Inside a driven wheel, two planetary stages share this fixed internal gear, and the wheel's main bearing runs on its outside. Positions are from the wheel's middle, positive toward the motor. Planets of 48 teeth run from 15.5 to 25.8 on a 20.7 mm orbit, and planets of 42 teeth from -15.5 to 0.8 on a 22.5 mm orbit; all are module 0.6. The bearing has an 80 mm bore, sits from 16 to 26 and must float 1 mm toward the motor. A seal lip runs on 80 mm between 7 and 15. The turning hub ends at 30. The support has a 100 mm bore from 32 to a face at 38, with twelve M4 screws coming through on a 91 mm circle and an O-ring of 76.5 mm mean diameter in that face. The gear carries 3.24 kN from the bearing and 183 N m at peak, in grease. We need 300 a year.

Both stages fit a common toothing of 117 teeth, so one broach cuts it in one pass from -15.5 to 26.5. Beyond the teeth the bore opens to 36.2 mm radius. The tooth roots are at 35.85, so the broach passes right through.

Outside, one ground cylinder of 79.98 mm serves bearing and seal, and the bearing's inner ring slides on it. A shoulder at 27 gives the 1 mm of float. About 4.1 mm of wall remains behind the roots.

The flange is 7 mm thick and starts at 31, 1 mm from the hub. It is 99.96 mm across to enter the support, and its end face closes the O-ring. Twelve M4 threads take the torque: 183 N m / 0.0455 m / 12 = 335 N each.

I use 42CrMo4 at about 30 HRC, as sold. Quenching such a thin ring would distort the teeth and mean grinding them.

The part in CadQuery (millimetres):

```python
"""Ring gear."""

import math
import cadquery as cq

LEAD_IN = 0.5
SLIP = 0.04  # off the diameter of a pilot; half of it off a g6 seat
MODULE, RING_TEETH, BACKLASH = 0.6, 117, 0.06
RING_TEETH_Z, RING_MOUTH_R, RING_SHOULDER_R = (-15.5, 26.5), 36.2, 42
MAIN_BEARING = (80, 100, 10)
MAIN_Z = 16
MAIN_FLOAT = 1
FLANGE_R = 50
FLANGE_Z = (31, 38)
FLANGE_SCREW_R = 45.5
FLANGE_SCREWS = 12


def polar(r, angle):
    return r * math.cos(math.radians(angle)), r * math.sin(math.radians(angle))


def circle_of(r, angles):
    return [polar(r, a) for a in angles]


def spread(count, first=0):
    return [first + 360 * k / count for k in range(count)]


def broken(corners):
    """A profile's points; a third number on a corner is its chamfer."""
    points = []
    for k, (r, z, *edge) in enumerate(corners):
        if not edge:
            points.append((r, z))
            continue
        for other in (corners[k - 1], corners[(k + 1) % len(corners)]):
            way = math.dist((r, z), other[:2])
            points.append((r + (other[0] - r) * edge[0] / way, z + (other[1] - z) * edge[0] / way))
    return points


def tooth(module, teeth, root, tip, thicker):
    """One flank of a 20 degree involute tooth from root to tip, as (radius, degrees off the tooth's middle)."""
    pressure = math.radians(20)
    base = module * teeth / 2 * math.cos(pressure)
    involute = lambda angle: math.tan(angle) - angle
    half = lambda r: math.degrees((math.pi / 2 + thicker / module) / teeth + involute(pressure) - involute(math.acos(base / r)))
    return [(r, half(r)) for r in (root, 0.6 * root + 0.4 * tip, tip)]


def gear(module, teeth, root, tip, thicker, z, first=0):
    """A toothed outline at height z, with a tooth's middle at the angle first."""
    flank = tooth(module, teeth, root, tip, thicker)
    outline = cq.Workplane("XY", origin=(0, 0, z))
    for k, middle in enumerate(spread(teeth, first)):
        rising, falling = ([polar(r, middle + side * a) for r, a in flank] for side in (-1, 1))
        outline = outline.lineTo(*rising[0]) if k else outline.moveTo(*rising[0])
        outline = (
            outline.threePointArc(rising[1], rising[2])
            .lineTo(*falling[2])
            .threePointArc(falling[1], falling[0])
        )
    return outline.close()


def inner_gap_sizes(module, teeth, backlash):
    return module, teeth, module * (teeth / 2 - 1.1), module * (teeth / 2 + 1.25), backlash


FLANGE_HOLES = circle_of(FLANGE_SCREW_R, spread(FLANGE_SCREWS, 15))
MAIN_BORE_R = (MAIN_BEARING[0] - SLIP / 2) / 2
MAIN_TOP = MAIN_Z + MAIN_BEARING[2]
RING_TIP_R, RING_PILOT_R = MODULE * (RING_TEETH / 2 - 1), FLANGE_R - SLIP / 2
RING_GEAR_PROFILE = [(RING_TIP_R, RING_TEETH_Z[0], LEAD_IN), (MAIN_BORE_R, RING_TEETH_Z[0], 1), (MAIN_BORE_R, MAIN_TOP + MAIN_FLOAT), (RING_SHOULDER_R, MAIN_TOP + MAIN_FLOAT), (RING_SHOULDER_R, FLANGE_Z[0]), (RING_PILOT_R, FLANGE_Z[0], LEAD_IN),
                     (RING_PILOT_R, FLANGE_Z[1], LEAD_IN), (RING_MOUTH_R, FLANGE_Z[1], LEAD_IN), (RING_MOUTH_R, RING_TEETH_Z[1]), (RING_TIP_R, RING_TEETH_Z[1], LEAD_IN)]
RING_GAPS, RING_PHASE = inner_gap_sizes(MODULE, RING_TEETH, BACKLASH), 180 / RING_TEETH

ring = cq.Workplane("XZ").polyline(broken(RING_GEAR_PROFILE)).close().revolve(360, (0, 0), (0, 1))
screw_holes = (
    cq.Workplane("XY", origin=(0, 0, FLANGE_Z[1]))
    .pushPoints(FLANGE_HOLES)
    .circle(4 / 2)
    .extrude(FLANGE_Z[0] - FLANGE_Z[1])
)
gaps = gear(*RING_GAPS, RING_TEETH_Z[0], RING_PHASE).extrude(RING_TEETH_Z[1] - RING_TEETH_Z[0])

result = ring.cut(screw_holes).cut(gaps)
```
